Needed: the intermediate gear of a three-stage gearbox in a 60 N flap actuator. It takes the drive from one pinion and passes it on to the output wheel, slowing it 3 to 1 at each mesh. z counts from the motor's face.

- It turns on a fixed steel pin of 1 mm, between brass plates at z = 3.3 and 6.5 mm.
- Driving pinion: 9 teeth, profile shift +0.4, centre 4.5 mm from the pin, ending at z = 4.8 mm.
- Output wheel: 27 teeth, profile shift -0.4, centre 4.5 mm from the pin, from z = 5.1 to 6.3 mm.
- All teeth: module 0.25, 20 degrees.
- The output wheel's shaft, 1.45 mm thick behind that wheel, passes beside this gear.
- Load: 23.5 N mm at the output wheel, in both directions. This gear turns at up to 3,330 rpm.
- Greased for life, -5 to +45 °C.
- 100,000 a year.

Two 3 to 1 meshes on one pin call for a 27-tooth wheel and a 9-tooth pinion that turn together. I make them as one piece by metal injection moulding, because a hob cutting the pinion would run into the wheel.

The pinion's teeth carry the most: 23.5 / 3.375 = 7 N. Over the output wheel's 1.2 mm face that is roughly 7 / (1.2 x 0.25 x 0.3) = 78 MPa at the root, too much for acetal. Hardened 42CrMo4 takes it and resists wear.

The pinion's shift of +0.4 matches the output wheel and leaves 0.39 mm of steel around the 1.05 mm bore. The wheel has -0.4, so both centres stay at 4.5 mm. Its 7.05 mm tip circle clears the neighbouring shaft by 0.25 mm.

The gear is 3 mm long, with 0.2 mm of end play in all. A smooth 5 mm hub, 0.2 mm high, runs on the plate at z = 3.3 mm and keeps the wheel's teeth off the brass. The pinion is 1.6 mm long and covers the output wheel's whole face wherever the gear floats.

The part in CadQuery (millimetres):

```python
"""Second gear; z = 0 is the hub's face, 3.4 mm in front of the motor's face."""

from math import acos, cos, degrees, pi, radians, sin, tan
import cadquery as cq

FIT = 0.05
PLAY = 0.1
MODULE, PINION_Z, WHEEL_Z, SHIFT, BACKLASH = 0.25, 9, 27, 0.4, 0.05  # three stages, 27 : 1
WHEEL_T = 1.2
HUB_D, HUB_L = 5, 0.2  # the gears' smooth thrust faces
PLATE_T = 0.8
MIDDLE_AT = 2.5
FRONT_AT = 6.5
GEAR_PIN_D = 1
PIN_ANGLES = (30, -30)
MESH = [PIN_ANGLES[0] - 120 * k for k in range(3)]  # each pinion turns a tooth to its wheel
GAP = 180 + 180 / WHEEL_Z  # and the wheel a gap to it
GEAR_AT = [PLATE_T + PLAY, MIDDLE_AT + PLATE_T + PLAY]


def polar(r, angle):
    return (r * cos(angle), r * sin(angle))


def teeth(count, shift, backlash=0):
    """A 20 degree involute gear with a tooth on +x."""
    pitch_r, pressure = MODULE * count / 2, radians(20)
    base_r, root_r, tip_r = pitch_r * cos(pressure), pitch_r + MODULE * (shift - 1.25), pitch_r + MODULE * (shift + 1)
    half = (MODULE * (pi / 2 + 2 * shift * tan(pressure)) - backlash) / (2 * pitch_r) + tan(pressure) - pressure
    start_r = max(base_r, root_r)
    radii = [start_r + (tip_r - start_r) * k / 4 for k in range(5)]
    angles = [tan(acos(base_r / r)) - acos(base_r / r) - half for r in radii]
    step = 2 * pi / count

    gear = cq.Workplane("XY").moveTo(*polar(root_r, angles[0]))
    for k in range(count):
        mid = k * step
        flank = [polar(r, mid + a) for r, a in zip(radii, angles)]
        other = [polar(r, mid - a) for r, a in zip(radii, angles)]
        gear = (
            gear.lineTo(*flank[0])
            .spline(flank[1:], includeCurrent=True)
            .threePointArc(polar(tip_r, mid), other[-1])
            .spline(other[-2::-1], includeCurrent=True)
            .lineTo(*polar(root_r, mid - angles[0]))
            .threePointArc(polar(root_r, mid + step / 2), polar(root_r, mid + step + angles[0]))
        )
    return gear.close()


length = FRONT_AT - PLAY - GEAR_AT[1]

wheel = (
    teeth(WHEEL_Z, -SHIFT, BACKLASH)
    .extrude(WHEEL_T)
    .rotate((0, 0, 0), (0, 0, 1), MESH[0] - MESH[1] + GAP)
    .translate((0, 0, HUB_L))
)
pinion = (
    teeth(PINION_Z, SHIFT)
    .extrude(length - HUB_L - WHEEL_T)
    .translate((0, 0, HUB_L + WHEEL_T))
)

result = (
    cq.Workplane("XY")
    .circle(HUB_D / 2)
    .extrude(HUB_L)
    .union(wheel)
    .union(pinion)
    .faces("<Z")
    .workplane(origin=(0, 0, 0))
    .hole(GEAR_PIN_D + FIT)
)
```
